- Frames a small colour display behind a window in a plastic cover, and carries the display.
- Datum: the flat land round the window, on the cover's inside, and the window's centre.
- Window: 100 x 61 mm, with 3 mm corners. The land round it is 2.8 mm wide, and no screw may show from outside.
- Clear pane: 104 x 66 x 1.5 mm, behind the frame.
- Display: 4.3 inch, with a picture of about 95 x 54 mm and glass of 105 x 67 mm. Its board has M3 holes at ±57 and ±34 mm, and the board's front lies 8 mm behind the land.
- Weight carried: about 0.1 kg. The cover is pulled off and pushed on by hand at each refill.
- The visible edge should look finished.
- 300 a year.

The land is too narrow for screws, so the frame is bonded to it and carries the display on four standoffs of its own. These are pressed into 4.2 mm holes at ±57 and ±34 mm, so nothing shows in front. They must be of hardened stainless, the kind made for stainless sheet: ordinary ones are too soft to clinch into it. The bond has about 930 mm² for a load of about 1.6 N, as it also carries the frame's own 0.06 kg.

The frame is 126 x 80 mm. That reaches past the window on all sides and leaves 3.9 mm of metal outside each standoff hole. The holes' centres lie 6 mm from the frame's edges, and M3 clinching standoffs ask for about that much, or the edge bulges and they hold less. A frame of 124 mm would leave them only 5 mm at its ends. The holes lie beyond the pane's ends, so the pane can be glued flat on the back between them.

The opening is 96 x 55 mm. It leaves a bright border of 2 mm at the sides and 3 mm above and below within the window, which hides the pane's glued edge. It also clears the display's picture by about 0.5 mm all round. An opening of 91 x 53 mm would give a broader border, but cover the picture by 2 mm at each side and 0.5 mm above and below.

Stainless 304, 1.5 mm thick, stays bright without a coating. The part is flat, so laser cutting makes it whole, with no bend. The laser leaves the opening's edge rough and sharp, and it shows, so it is deburred and polished afterwards.

The model, in FreeCAD:

```python
"""Bezel."""

import FreeCAD as App
import Part
from FreeCAD import Vector

BEZEL = (126, 80, 1.5)  # its edges lie 6 from the centres of the standoffs' holes
BEZEL_OPENING = (96, 55)  # clears the display's picture, about 95 x 54
CLINCH = {3: (4.2, 6.3, 1.5), 4: (5.4, 7.9, 2), 5: (6.4, 8.7, 2), 6: (8.7, 11, 4)}  # self-clinching nuts: hole, body, height
DISPLAY_HOLES = [(x, z) for x in (57, -57) for z in (34, -34)]


def rounded_plate(length, width, height, radius):
    """A plate centred on the origin in x and y, with its upright edges rounded."""
    box = Part.makeBox(length, width, height, Vector(-length / 2, -width / 2, 0))
    upright = [e for e in box.Edges if e.BoundBox.ZLength > height / 2]
    return box.makeFillet(radius, upright)


bezel = rounded_plate(*BEZEL, 5)
bezel = bezel.cut(rounded_plate(*BEZEL_OPENING, BEZEL[2], 1))
for x, y in DISPLAY_HOLES:
    bezel = bezel.cut(Part.makeCylinder(CLINCH[3][0] / 2, BEZEL[2], Vector(x, y, 0)))

result = bezel
Part.show(result)
```
